- Takes one front foot of a spraying drone's tank and keeps it from sliding. The tank is dropped in from above many times a day.
- Datum: centre of the seat on the beam's top face, x along the beam, z up. The beam is 40 mm wide and offers M4 threads at x ±7.
- The foot is a peg, 26 × 24 mm with 5 mm corner radii, centred on x +4. It reaches down to z 14.
- A 2 mm metal wear plate lies on top of the part, its underside at z 24. The peg goes in through the plate's window, 28 × 26 mm and centred on x +4. Four 2.9 × 9.5 tapping screws hold the plate at x ±25, y ±18.
- Load: 230 N downward at full thrust.
- Spray chemicals, sun and hosing.
- 2,000 a year.

The peg needs a pocket that finds it even when the tank comes down a little off. The part is a cup whose walls slope 18°, 42 × 32 mm at the rim. At z 14 it is still about 35 × 25 mm, so the peg clears it all round. The plate's window sets how far off the tank may come: it leaves the peg 1 mm a side, and a tank further off rests on the plate until it is shifted. Toward -x the cup leaves the peg almost 9 mm, and there the window keeps it from sliding.

Glass-filled nylon bears the 230 N easily and doesn't corrode. The cup is moulded with its open side on the core, and the same slope frees it from the mould.

The cup's wall is about 3 mm. Outside, the cup narrows toward the beam, so three cross ribs and one long rib widen the foot again to about 42 × 36 mm, inside the beam's 40 mm. They keep the seat from rocking without a thick base that would sink.

Two screws go down through the cup's floor. Four ears at the corners take the wear plate's screws in blind holes 8.5 mm deep, since the cup's wall is too thin for them.

The screws shut the holes in the cup's floor. Without a drain it keeps more than 10 ml of spray or wash water, which the peg splashes out when the tank drops in. So each end wall has a 4 mm hole beside the long rib, at y 4.5 and z 4.8. Its lower edge lies 0.2 mm under the floor, so that no puddle stays, and whichever way the beam slopes, one of the holes is at the low end. Both are drilled from outside after moulding, since they lie across the mould's draw.

The model, in build123d:

```python
"""Tank seat. A ribbed cup on the beam, for the front foot of the tank."""

from build123d import *

SEAT_H = 24
SEAT_TOP = (48, 38)
SEAT_SLOPE = 18
SEAT_EAR_D = 9
SEAT_EARS = [(i * 25, j * 18) for i in (-1, 1) for j in (-1, 1)]
SEAT_FOOT, SEAT_RIBS_X, SEAT_RIB_T = (42, 36), (-14, 0, 14), 2
SEAT_WALL, SEAT_EAR_H, SEAT_SCREWS = 3, 10, [(-7, 0), (7, 0)]
SEAT_DRAIN_D, SEAT_DRAIN = 4, (4.5, 4.8)  # y and z; its lower edge lies just under the cup's floor


def outline(corners, r=0):
    """A face through corners (x, y) or (x, y, radius)."""
    corners = [(*c, r)[:3] for c in corners]
    if sum(a[0] * b[1] - a[1] * b[0] for a, b in zip(corners, corners[1:] + corners[:1])) < 0:
        corners.reverse()
    with BuildSketch(mode=Mode.PRIVATE) as face:
        Polygon(*(c[:2] for c in corners), align=None)
        for x, y, radius in corners:
            if radius:
                fillet(face.vertices().sort_by_distance((x, y, 0))[0], radius)
    return face.sketch


def plate(x0, x1, y0, y1, r=0):
    return outline([(x0, y0), (x1, y0), (x1, y1), (x0, y1)], r)


def centred(length, width, r=0, at=(0, 0)):
    return plate(at[0] - length / 2, at[0] + length / 2, at[1] - width / 2, at[1] + width / 2, r)


def discs(d, centres=((0, 0),)):
    with BuildSketch(mode=Mode.PRIVATE) as face:
        with Locations(*centres):
            Circle(d / 2)
    return face.sketch


def both_sides(half):
    """A whole outline from its corners on the +y side."""
    return [*half, *((c[0], -c[1], *c[2:]) for c in reversed(half))]


def pad(sketch, z0, z1, draft=0, mode=Mode.ADD, on=Plane.XY):
    """Extrudes from z0 to z1, narrowing by the draft on the way."""
    start = Plane(on.offset(z0).origin, z_dir=on.z_dir * (z1 - z0))
    solids = [Solid.extrude(face, on.z_dir * (z1 - z0)) for face in (on.offset(z0) * sketch).faces()]
    if draft:
        solids = [solid.draft([f for f in solid.faces() if abs(f.normal_at().dot(on.z_dir)) < 0.5], start, draft) for solid in solids]
    return Compound(solids) if mode == Mode.PRIVATE else add(solids, mode=mode)


def pocket(sketch, z0, z1, draft=0, on=Plane.XY):
    return pad(sketch, z0, z1, draft, Mode.SUBTRACT, on)


def dish(sketch, z0, z1, draft, r, mode=Mode.SUBTRACT):
    """A pocket from z0 to z1, with its floor rounded into its walls."""
    with BuildPart(mode=Mode.PRIVATE) as room:
        pad(sketch, z0, z1, draft)
        fillet(room.edges().group_by(Axis.Z)[0 if z1 < z0 else -1], r)
    return add(room.part, mode=mode)


def seat_plan():
    """Four ears stand out from its corners."""
    (x, y), (side, flank), r = SEAT_EARS[-1], (size / 2 for size in SEAT_TOP), SEAT_EAR_D / 2
    ear = [(side, y - r - 3, 4), (x + r, y - r + 1, r - 0.5), (x + r, y + r, r), (x - r + 1, y + r, r - 0.5), (x - r - 3, flank, 4)]
    return outline(both_sides([*ear, *((-c[0], *c[1:]) for c in reversed(ear))]))


(length, width), under = SEAT_TOP, SEAT_H - SEAT_WALL
with BuildPart() as seat:
    pad(seat_plan(), SEAT_H, under, 1)
    pad(centred(length - 2, width - 2, 11), under, 0, SEAT_SLOPE)
    pad(discs(SEAT_EAR_D - 2, SEAT_EARS), under, SEAT_H - SEAT_EAR_H, 2)
    for x in SEAT_RIBS_X:
        pad(centred(SEAT_RIB_T + 0.5, SEAT_FOOT[1], at=(x, 0)), under, 0, 0.75)
    pad(centred(SEAT_FOOT[0], SEAT_RIB_T + 0.5), under, 0, 0.75)
    dish(centred(length - 2 * SEAT_WALL, width - 2 * SEAT_WALL, 9), SEAT_H, SEAT_WALL, SEAT_SLOPE, SEAT_WALL / 2)
    pocket(discs(4.5, SEAT_SCREWS), SEAT_WALL, 0, 0.5)
    pocket(discs(2.4, SEAT_EARS), SEAT_H, SEAT_H - SEAT_EAR_H + 1.5, 0.5)
    for i in (-1, 1):  # drains, drilled through the end walls after moulding
        pocket(discs(SEAT_DRAIN_D, [SEAT_DRAIN]), i * SEAT_FOOT[0] / 2, i * 12, on=Plane.YZ)

result = seat.part
```
